- Two of these let a screw jack swing as it tilts the head of a glass lifter.
- Datum: the jack's centre, on the swing axis.
- Carrying plate: S355, ends 96 mm from the centre. Its faces lie 11.5 mm above and 7.55 mm below the axis. The trunnion is joined into its end.
- Jack housing: covers the upper face, so nothing may stand above it.
- Bearing: self-aligning, 20 mm bore and 16 mm wide, with its middle 105.5 mm from the centre.
- Load: 6.7 kN across each trunnion, doubled in a proof test without permanent set.
- Motion: a slow swing of about 15 degrees.
- Demand: 120 a year.

One end must be welded and the other must run in a bearing, so I turn the piece from S355 bar. It welds to the plate without preheating and is strong enough: 6.7 kN at 9 mm from the shoulder gives 77 MPa in the journal, and 155 MPa in the proof test.

The root is 22.2 mm in diameter and 26 mm long. Its top stays 0.4 mm below the plate's upper face, and the weld beside it is ground flush with that face, so the jack still sits flat. The journal is 19.95 mm in diameter, which slides into the bearing's bore.

The shoulder lies 96.5 mm from the jack's centre, 1 mm short of the bearing, so the trunnion cannot bind sideways. A 19 mm journal spans that gap and the 16 mm bearing, and leaves 2 mm for the chamfered tip.

The model, in build123d:

```python
"""Trunnion. z runs outward along the swing axis from the shoulder, which lies 96.5 mm from the jack's centre."""

from build123d import *

PIN = 20
PIN_PLAY = 0.05
PIN_R = (PIN - PIN_PLAY) / 2
TRUNNION_BAR, TRUNNION_ROOT, TRUNNION_JOURNAL = 22.225, 26, 19


def outline(*corners):
    """A polygon; a third number rounds that corner."""
    with BuildSketch() as sketch:
        Polygon(*[corner[:2] for corner in corners], align=None)
        for x, y, radius in (corner for corner in corners if len(corner) == 3):
            fillet(sketch.vertices().sort_by_distance((x, y, 0))[0], radius)
    return sketch.sketch


def turned(profile, mode=Mode.ADD):
    """Revolves a profile of (radius, z) about z."""
    revolve(Plane.XZ * outline(*profile), Axis.Z, mode=mode)


TRUNNION_PROFILE = [(0, -TRUNNION_ROOT), (TRUNNION_BAR / 2 - 0.5, -TRUNNION_ROOT), (TRUNNION_BAR / 2, 0.5 - TRUNNION_ROOT), (TRUNNION_BAR / 2, 0), (PIN_R, 0),
                    (PIN_R, TRUNNION_JOURNAL - 1), (PIN_R - 1, TRUNNION_JOURNAL), (0, TRUNNION_JOURNAL)]

with BuildPart() as part:
    turned(TRUNNION_PROFILE)

result = part.part
```
